We need a pedestal for the reference sphere on which a measuring machine qualifies its stylus. It stands on an iron surface plate, and a frame with a sole of 52 x 126 mm stands on top of it. One M10 stud rises from the plate through the pedestal's axis into the frame and clamps all three.

The sphere's centre is 207 mm above the frame's sole. A level stylus comes no lower than 254 mm above the plate, and we want the sphere's centre at least 300 mm up. Probing forces are below 1 N. The operator lifts the stand off by hand when work needs the space, in a shop with oily dust. 20 a year.

The sphere needs at least 300 - 207 = 93 mm of lift. I make the pedestal 120 mm high, which puts the centre at 327 mm, 73 mm above the lowest level stylus.

It is round and has one axial hole, so it is turned from both ends from free-cutting steel. The hole is 11 mm, clear of the M10 stud. Both flanges are 120 mm across: the lower one gives a wide stance on the plate, and the upper one carries nearly the whole 126 mm sole.

Between the flanges, each 8 mm thick, a grooving blade plunges a waist of 98 mm. That leaves a lip 11 mm deep all round, under which fingers can lift the stand. The pedestal still weighs about 7.5 kg, so it stands steady while the frame is screwed onto the stud. Both flanges have a 1 mm chamfer on both edges for the hands. It is needed most under the upper flange, where the fingers hook to lift: a sharp turned edge there can cut them.

The part in build123d (millimetres):

```python
"""Sphere base."""

from build123d import *

SCREWS = {3: (0.5, 3.4, 5.5, 2.5), 4: (0.7, 4.5, 7, 3), 5: (0.8, 5.5, 8.5, 4), 6: (1, 6.6, 10, 5), 8: (1.25, 9, 13, 6),
          10: (1.5, 11, 16, 8), 12: (1.75, 13.5, 18, 10), 16: (2, 17.5, 24, 14), 24: (3, 26, 36, 19)}
SPHERE_BASE = (120, 98, 8)  # across the flanges and the waist, and a flange's thickness
SPHERE_BASE_H = 120


def section(points):
    """Half the section of a turned piece, from (diameter, z) points."""
    with BuildSketch(Plane.XZ) as shape:
        Polygon(*[(d / 2, z) for d, z in points], align=None)
    return shape.sketch


(flange, waist, rim), top, hole = SPHERE_BASE, SPHERE_BASE_H, SCREWS[10][1]
with BuildPart() as base:
    revolve(section([(hole, 0), (flange - 2, 0), (flange, 1), (flange, rim - 1), (flange - 2, rim), (waist, rim),
                     (waist, top - rim), (flange - 2, top - rim), (flange, top - rim + 1), (flange, top - 1), (flange - 2, top), (hole, top)]), Axis.Z)

result = base.part
```
